A rubber safety edge across the nose of a warehouse robot stops it when it touches someone, and it needs a rigid holder on the flat steel skin; 300 a year. The rubber is 510 mm long and 26 high, and its foot is 22.8 mm high and 4 thick, behind a neck of just under 16. Corner pieces plug into both its ends, and its signal lead leaves the foot backwards, 235 mm from the middle on the robot's right, and passes straight through the skin in a grommet, whose head is 9 mm across and stands 1.5 mm out from the skin. Measured from the rubber's mid-height, the skin has M5 screw points 21 mm up, 152.5 mm either side of the middle. Bumps come at 0.1 m/s and press the holder against the skin; worn rubber must be replaceable.

The section is the same along the whole length, so an extruded aluminium rail gives it directly, and the shop only saws, slots and drills it before black anodising.

The rail is a C, 26 mm high and 8 deep with 2 mm walls. Inside it is 22 mm high, so the rubber's foot is squeezed by 0.8 and doesn't rattle. Lips of 5 mm leave a mouth of 16 for the neck. The lead runs through the skin, so worn rubber is changed on the bench: both corner pieces come off, the rail is unscrewed and the lead drawn out, and the rubber slides out lengthwise, towards the lead's end.

Screws inside the C would lie under the rubber. I therefore let the back wall run on upwards as a 15 mm flange, with 6 mm holes where a key reaches them while the rubber is in place.

At 490 mm the rail is 10 mm shorter than the rubber at each end, which leaves room for the corner pieces. The lead can't be threaded through a closed hole while the foot slides in, so the back wall has an 11 mm slot that is open to the rail's end. It also clears the grommet's head by 1 mm.

CAD program (FreeCAD, mm):

```python
"""Edge channel.

The origin is on the skin, at the middle of the rubber's length and height. x points out from the skin, y up, and z along the rail to the robot's right.
"""

import FreeCAD as App
import Part
from FreeCAD import Vector

SIDES = (-1, 1)  # left and right, or nose and tail
WIDTH = 600
EDGE_Z, EDGE_LEAD = 40, 235  # safety edges, and where their lead leaves
EDGE_L = {-1: 510, 1: WIDTH}  # length of the rubber at the robot's nose (-1), which this rail holds, and at its tail (1)
CHANNEL_H = 26
CHANNEL_D = 8
CHANNEL_T = 2
CHANNEL_LIP = 5
CHANNEL_FLANGE, CHANNEL_SHORT, CHANNEL_SLOT, CHANNEL_HOLE = 15, 10, 11, 6  # the rubber overhangs each end of its channel
CHANNEL_SCREW_Z = EDGE_Z + CHANNEL_H / 2 + 8  # in the flange above the rubber, where a key reaches them
RAIL_Y = 152.5
TAIL = Vector(1, 0, 0)


def channel_section():
    h, t = CHANNEL_H / 2, CHANNEL_T
    side = [(CHANNEL_D, h), (CHANNEL_D, h - CHANNEL_LIP), (CHANNEL_D - t, h - CHANNEL_LIP), (CHANNEL_D - t, h - t), (t, h - t)]
    return [(0, h + CHANNEL_FLANGE), (t, h + CHANNEL_FLANGE), (t, h), *side, *[(a, -b) for a, b in side[::-1]], (0, -h)]


def lead_slot(end):
    """Middle and length of the slot in which an edge's lead slides; it runs out through the channel's end on the robot's right, here +z."""
    near, far = EDGE_LEAD - CHANNEL_SLOT / 2, EDGE_L[end] / 2
    return -end * (near + far) / 2, far - near


end = -1

middle, length = lead_slot(end)
half = EDGE_L[end] / 2 - CHANNEL_SHORT
points = [Vector(x, y, -half) for x, y in channel_section()]
channel = Part.Face(Part.makePolygon(points + points[:1])).extrude(Vector(0, 0, 2 * half))

for s in SIDES:
    hole = Part.makeCylinder(CHANNEL_HOLE / 2, CHANNEL_T + 2, Vector(-1, CHANNEL_SCREW_Z - EDGE_Z, s * RAIL_Y), TAIL)
    channel = channel.cut(hole)

# the slot is round at its inner end and open at the channel's end
r = CHANNEL_SLOT / 2
z = middle - length / 2 + r
slot_end = Part.makeCylinder(r, CHANNEL_T, Vector(0, 0, z), TAIL)
slot = Part.makeBox(CHANNEL_T, CHANNEL_SLOT, length - r, Vector(0, -r, z))
channel = channel.cut(slot_end.fuse(slot).removeSplitter())

result = channel.removeSplitter()
Part.show(result)
```
